- Job: the floor of a greenhouse robot's battery bay; it also carries the bearings of both drive axles. 20 a year.
- Datum: x runs back from the robot's front, y from its centre line.
- It is welded between two upright rail webs whose faces are at y = ±170. The webs begin at x = 288; gearmotors fill the space from x = 783.
- Pillow blocks hang underneath, on M10 bolts at x = 632.5 and 737.5, y = ±50 and ±142. Once the batteries are in, the bolts at x = 632.5 can't be reached from above.
- Two 13 kg batteries stand on 20 mm feet at x = 364.5, 434.5, 542.5 and 612.5, y = ±147. M6 rods at x = 305 and 672, y = 0 hold them down.
- Two sensor hangers of 3 mm sheet, 80 mm wide across the robot, are welded on underneath at x = 295 and 766, y = 0.
- Each side's outer block pushes up with about 2.0 kN; the inner one pulls down with 1.3 kN.
- Warm, humid air; every kilogram counts.

With the front bearing bolts out of reach from above, the plate itself has to be the nut. At 9.5 mm it gives an M10 thread six turns, of which the bolts use five, and no loose nuts sit under the batteries. S235 welds straight to the rails, and a laser cuts the outline and windows in one go. The threads are tapped after welding, so that they stay in line, and the plate is then powder coated with the frame.

It measures 480 × 340 mm, from x = 292 to 772, which leaves 11 mm to the gearmotors. Two windows of 105 × 260 mm take out 4 kg. They end at y = ±130, so the battery feet, which begin at 137, stand on solid plate. The rear window sits 15 mm forward of its battery's middle; centred, it would cut into the bolt holes at x = 632.5. Window corners have 20 mm radii, and the cut edges are broken by 0.3 mm for the hands that lift batteries in.

The model, in FreeCAD:

```python
"""Floor plate. x and y as in the brief; z runs up from the ground under the wheels."""

import FreeCAD as App
import Part
from FreeCAD import Vector

T_FLOOR = 9.53
EDGE_BREAK = 0.3  # cut edges that a hand meets are brushed off by this much, in holes too from a finger's width
RAIL_Y = 170
FLOOR_X = (292, 772)
AXLE_Z = 100
DRIVE_AXLE_X = 685
PILLOW_H = 36.5
PILLOW_BOLTS = 105
PILLOW_Y = (50, 142)
BATTERY = (173, 330, 215)
BATTERY_PLAY = 5
BATTERY_BAY_X = 488.5
BATTERY_X = [BATTERY_BAY_X + k * (BATTERY[0] + BATTERY_PLAY) / 2 for k in (-1, 1)]
BATTERY_RODS = [BATTERY_BAY_X + k * (BATTERY[0] + 1.5 * BATTERY_PLAY + 3) for k in (-1, 1)]


def block(x, y, z):
    return Part.makeBox(x[1] - x[0], y[1] - y[0], z[1] - z[0], Vector(x[0], y[0], z[0]))


def window(x, y, z, size, radius):
    """A block centred on (x, y) with rounded upright edges."""
    w, h = size
    body = block((x - w / 2, x + w / 2), (y - h / 2, y + h / 2), z)
    return body.makeFillet(radius, [e for e in body.Edges if e.BoundBox.ZLength > T_FLOOR / 2])


def break_edges(sheet, t, size):
    """Chamfers a sheet's outline and windows on both faces. The sides along the rails are broken too."""
    return sheet.makeChamfer(size, [e for e in sheet.Edges if e.BoundBox.ZLength < t / 2])


def drill(sheet, holes):
    cutters = [Part.makeCylinder(d / 2, T_FLOOR + 2, Vector(x, y, FLOOR_Z - 1)) for x, y, d in holes]
    return sheet.cut(cutters)


FLOOR_Z = AXLE_Z + PILLOW_H
PILLOW_SPOTS = [(DRIVE_AXLE_X + k * PILLOW_BOLTS / 2, side * y) for side in (-1, 1) for y in PILLOW_Y for k in (-1, 1)]
FLOOR_HOLES = [(x, y, 10) for x, y in PILLOW_SPOTS] + [(x, 0, 6) for x in BATTERY_RODS]

floor_span = (FLOOR_Z, FLOOR_Z + T_FLOOR)
plate = block(FLOOR_X, (-RAIL_Y, RAIL_Y), floor_span)
for x in (BATTERY_X[0], BATTERY_X[1] - 15):
    plate = plate.cut(window(x, 0, floor_span, (105, 260), 20))
plate = break_edges(plate, T_FLOOR, EDGE_BREAK)
plate = drill(plate, FLOOR_HOLES)

result = plate
Part.show(result)
```
